The top plate of a mobile robot carries two arms, each of which loads it with 1.8 kN and a moment of 2.1 kN·m in any direction. From its middle (x forward, y left), the arms' feet stand at (300, ±300), each 228 across, with a 79.4 spigot and twelve M10 threads on a 196 circle; ten posts of 40 with M10 threads support it from below at (−215, ±470), (205, ±470), (460, ±200), (−410, ±250) and (130, ±245). An accumulator at (−215, −145) has M6 feet at ±130 by ±60, an oil cooler at (−122, 310) at ±60 by ±157; a 50 filler neck rises at (−385, −62), and hoses pass 40 grommets at (80, −145) and (−257, 205). Side panels stand 568 from the middle all round, with bevelled corners; ten a year.

The arms' moment decides the thickness. Three posts stand round each foot. The plate is bent most with the arm turned toward the outer one, at (205, ±470), which lies 0.233 m from the line through the other two. The foot's middle lies 0.078 m from that line, so with the arm's weight the post takes about (2,100 + 1,800 × 0.078) / 0.233 = 9.6 kN. It acts 81 mm outside the foot's rim. On a strip 150 wide and 15 thick that gives 780 N·m / 5,625 mm³, about 139 MPa, so S355 has a factor of 2.6, and the thickness also keeps the arms steady.

The plate is laser-cut in one piece, 1,135 across, which leaves 0.3 to the panels. Its corners are bevelled and rounded to follow them.

Each foot gets an 80 hole for its spigot and twelve 11 holes, so its screws go in from below. The ten post holes are countersunk for M10, and their heads lie flush under whatever is set down on top. The M6 holes for accumulator and cooler go right through.

The part in build123d (millimetres):

```python
"""Deck. The origin lies on the floor under the plate's middle, 700 below its top."""

import math
from build123d import *

Z = Vector(0, 0, 1)
BOTH = (1, -1)
CLEAR = {3: 3.4, 4: 4.5, 5: 5.5, 6: 6.6, 8: 9, 10: 11, 12: 13.5}  # ISO 273
HALF, BEVEL, BEND, SKIN = 570, 65, 23, 2
INNER = HALF - SKIN
DECK_TOP, DECK_T = 700, 15
DECK_UNDER = DECK_TOP - DECK_T
POSTS = [(x, y * s) for x, y in ((-215, 470), (205, 470), (460, 200), (-410, 250), (130, 245)) for s in BOTH]
FILLER_AT = (-385, -62)
FILLER_HOLE = 60
DECK_UNITS = {"Accumulator": ([(-215, -145)], (130, 60)), "Oil cooler": ([(-122, 310)], (60, 157))}
DECK_HOLE = 40
DECK_HOLES = [(80, -145), (-257, 205)]
ARMS = {"right": (300, -300), "left": (300, 300)}
ARM_HOLE = 80
FOOT_CIRCLE = 196
FOOT_SCREWS = 12
DOWN = (Align.CENTER, Align.CENTER, Align.MAX)


def polar(radius, angle):
    return radius * math.cos(math.radians(angle)), radius * math.sin(math.radians(angle))


def circle(d, count, z=0, start=0):
    """Points on a pitch circle about z."""
    return [(*polar(d / 2, start + 360 * k / count), z) for k in range(count)]


def corners(x, y, z=0, about=(0, 0)):
    return [(about[0] + x * sx, about[1] + y * sy, z) for sx in BOTH for sy in BOTH]


def on(points, way):
    """Places at the points, their z along way."""
    return [Plane(tuple(Vector(p)), z_dir=way).location for p in points]


def drill(points, way, d, depth):
    """Holes into a face that looks along way."""
    with Locations(*on(points, way)):
        Cylinder(d / 2, depth, align=DOWN, mode=Mode.SUBTRACT)


def outline(plane, points, radius=0):
    """A polygon on a plane, its corners rounded."""
    with BuildSketch(plane) as sketch:
        Polygon(*points, align=None)
        if radius:
            fillet(sketch.vertices(), radius)
    return sketch.sketch


def octagon(length, width, corner):
    x, y = length / 2, width / 2
    return [(x, corner - y), (x, y - corner), (x - corner, y), (corner - x, y), (-x, y - corner), (-x, corner - y), (corner - x, -y), (x - corner, -y)]


def unit_screws(units, z):
    return [p for spots, pitch in units.values() for spot in spots for p in corners(*pitch, z, spot)]


def plan(half):
    """The body's outline, half from the middle."""
    return octagon(2 * half, 2 * half, BEVEL - (HALF - half) * (2 - math.sqrt(2)))


with BuildPart() as deck:
    extrude(outline(Plane.XY.offset(DECK_UNDER), plan(INNER - 0.3), BEND), DECK_T)
    drill([(x, y, DECK_TOP) for x, y in ARMS.values()], Z, ARM_HOLE, DECK_T)
    drill([(x + p[0], y + p[1], DECK_TOP) for x, y in ARMS.values() for p in circle(FOOT_CIRCLE, FOOT_SCREWS)], Z, CLEAR[10], DECK_T)
    drill([(x, y, DECK_TOP) for x, y in DECK_HOLES], Z, DECK_HOLE, DECK_T)
    drill([(*FILLER_AT, DECK_TOP)], Z, FILLER_HOLE, DECK_T)
    drill(unit_screws(DECK_UNITS, DECK_TOP), Z, 6, DECK_T)
    with Locations(*[(x, y, DECK_TOP) for x, y in POSTS]):
        CounterSinkHole(CLEAR[10] / 2, 11.2, DECK_T, 90)  # ISO 10642 M10

result = deck.part
```
